The landing skids of a survey drone are carbon tubes, 14 mm outside and 12 mm inside, lying level. This part covers each open end and is all that touches the ground, so it must hold the tube at least 3 mm clear of it. Landings press up to 100 N through it on stones, concrete or wet grass, in sun and frost, and it must stay on when the skid is dragged yet be replaceable by hand. The craft has four, which makes 800 a year.

Grip, cushioning and a push fit all point to rubber. EPDM stands up to sun, ozone and frost. At 800 a year a small compression mould pays, filled with a weighed charge.

The pocket is 13.6 mm across for a 14 mm tube. The rubber stretches by 0.4 mm and holds over a length of 21 mm without glue. The mouth flares to 14.8 mm, so the tube finds its way in.

Outside, the foot is 22 mm across. That leaves 4.2 mm of rubber under the tube and lifts it 4 mm off the ground. The closed end is 5 mm thick in the middle and still over 4 mm where the tube's sharp edge pushes against it. Both shoulders are rounded at 7 mm and the lip tapers to 18 mm, so the foot slides over stones. The mould parts round the widest band, where each half releases freely.

The part in build123d (millimetres):

```python
"""Skid foot. A rubber cap, stretched over the skid's end."""

from build123d import *

SKID_D = 14
FOOT_D = 22
FOOT_LENGTH = 27
FOOT_DEEP = 22

with BuildPart() as foot:
    with BuildSketch(Plane.XZ) as section:
        Polygon((0, FOOT_LENGTH), (0, FOOT_DEEP), (SKID_D / 2 - 0.2, FOOT_DEEP), (SKID_D / 2 - 0.2, 1), (SKID_D / 2 + 0.4, 0), (SKID_D / 2 + 2, 0),
                (FOOT_D / 2, 7), (FOOT_D / 2, FOOT_LENGTH), align=None)
        fillet([v for v in section.vertices() if v.X > FOOT_D / 2 - 0.1], 7)
    revolve(axis=Axis.Z)

result = foot.part
```
